A signal light runs along each side of a mobile robot, in a slot above its bumper. A diffuser is needed that also closes the slot. Take x from the robot's middle, y inward from its widest outline, and z from the top of the floor plate it sits on. That plate has M4 threads at x 135 either way, y 53, and is missing between x -117 and 117, where a 200 mm drive wheel turns with its outer face at y 53. A bulkhead shuts each end of the wheel's house, at x 117 to 119 either way: it begins at y 50, and from z 69 up it reaches out over the band to the cover.

The cover above begins at z 49, with its inner face at y 5. A rigid LED strip, 400 x 10 x 2 mm, must lie inside. At x 320, y 58 stands a safety scanner whose beam plane is at z 39; nothing at that height may come within 110 mm of its axis. An electronics wall behind begins at y 63. Floors are sometimes wet. 200 are needed a year.

The piece has one section, trimmed only at the wheel and the scanner, so I cut it from 3 mm opal acrylic by laser and bend it hot along two lines. Acrylic spreads the light of single LEDs and needs no mould.

The section starts as a flat foot, from y 62 out to a rounded nose at y 16. It folds back over itself, slopes up at 30 degrees and becomes an upright wall at y 46. The LED strip lies on the foot inside the fold. The wall ends at z 67, 18 mm above the cover's lower edge, so nothing that comes in level gets through the slot. A splash that rises at more than 23 degrees (18 mm in 41) still clears the wall; it then meets the electronics wall or, in the middle, the wheel's house, which is wet anyway.

Beside the drive wheel the foot would touch the tyre. There it is cut back to y 49, over 242 mm, which leaves 4 mm. The cut is that long so that it clears the bulkheads too.

The full wall runs from x -210 to 210, exactly 110 mm short of the scanner's axis. Beyond that the band carries on for 22 mm, but only up to z 30, 9 mm under the beam. Two 4.5 mm holes take the screws.

CAD program (FreeCAD, mm):

```python
"""Side light band. y = 0 is the robot's widest outline, and inward is -y here."""

import math
import FreeCAD as App
import Part
from FreeCAD import Vector

CLEAR = {3: 3.4, 4: 4.5, 5: 5.5, 6: 6.6, 8: 9}  # clearance holes, ISO 273
HALF_L = 378
BAND_T, BAND_NOSE, BAND_WALL, BAND_FOOT, BAND_SLOPE, BAND_H = 3, 16, 46, 62, 30, 67
BAND_SCREW_INSET, BAND_LOW, BAND_WHEEL_GAP = 53, 30, 121
SIDE_BAND, SIDE_BAND_RUN_ON, SIDE_BAND_SCREWS = (-210, 210), 22, (-135, 135)  # along x


def outline(*corners):
    """A face through corners (x, y); a third number rounds that corner."""
    points = [Vector(c[0], c[1], 0) for c in corners]
    bends = []
    for i, corner in enumerate(corners):
        p = points[i]
        size = corner[2] if len(corner) > 2 else 0
        if not size:
            bends.append((p,))
            continue
        a = (points[i - 1] - p).normalize()
        b = (points[(i + 1) % len(points)] - p).normalize()
        half = a.getAngle(b) / 2
        reach = size / math.tan(half)
        middle = p + (a + b).normalize() * (size / math.sin(half) - size)
        bends.append((p + a * reach, middle, p + b * reach))
    edges = []
    for bend, following in zip(bends, bends[1:] + bends[:1]):
        if len(bend) == 3:
            edges.append(Part.Arc(*bend).toShape())
        edges.append(Part.LineSegment(bend[-1], following[0]).toShape())
    return Part.Face(Part.Wire(edges))


def folded(t, r, *points):
    """The section of a sheet that lies to the left of the points, t thick, with inside radius r."""
    ways = [(Vector(b[0], b[1], 0) - Vector(a[0], a[1], 0)).normalize() for a, b in zip(points, points[1:])]
    near, far = [], []
    for (x, y), u, v in zip(points, ways[:1] + ways, ways + ways[-1:]):
        turn, reach = round(u.cross(v).z, 6), t / (1 + u.dot(v))
        near.append((x, y, turn and r + t * (turn > 0)))
        far.append((x - (u.y + v.y) * reach, y + (u.x + v.x) * reach, turn and r + t * (turn < 0)))
    return outline(*near, *far[::-1])


BAND_TIP = BAND_NOSE + 2 * BAND_T - 2 * BAND_T / math.tan(math.radians(BAND_SLOPE / 2))  # where its foot and its slope would meet
span = SIDE_BAND
screws = SIDE_BAND_SCREWS
wheel_gap = BAND_WHEEL_GAP
run_on = SIDE_BAND_RUN_ON

knee = (BAND_WALL - BAND_TIP) * math.tan(math.radians(BAND_SLOPE))
section = folded(BAND_T, BAND_T, (-BAND_FOOT, 0), (-BAND_TIP, 0), (-BAND_WALL, knee), (-BAND_WALL, BAND_H))
section.Placement = App.Placement(Vector(span[0], 0, 0), App.Rotation(Vector(1, 1, 1), 120))  # x along y, y along z
band = section.extrude(Vector(span[1] + run_on - span[0], 0, 0))

cuts = [Part.makeCylinder(CLEAR[4] / 2, BAND_T, Vector(x, -BAND_SCREW_INSET, 0)) for x in screws]

gap = outline(
    (-wheel_gap, -BAND_FOOT - 1),
    (wheel_gap, -BAND_FOOT - 1),
    (wheel_gap, -BAND_WALL - BAND_T, 4),
    (-wheel_gap, -BAND_WALL - BAND_T, 4),
)
cuts.append(gap.extrude(Vector(0, 0, BAND_T)))

notch = outline((span[1], BAND_LOW, 3), (HALF_L, BAND_LOW), (HALF_L, BAND_H), (span[1], BAND_H))
notch.Placement = App.Placement(Vector(0, 0, 0), App.Rotation(Vector(1, 0, 0), 90))
cuts.append(notch.extrude(Vector(0, -BAND_FOOT, 0)))

result = band.cut(cuts)
Part.show(result)
```
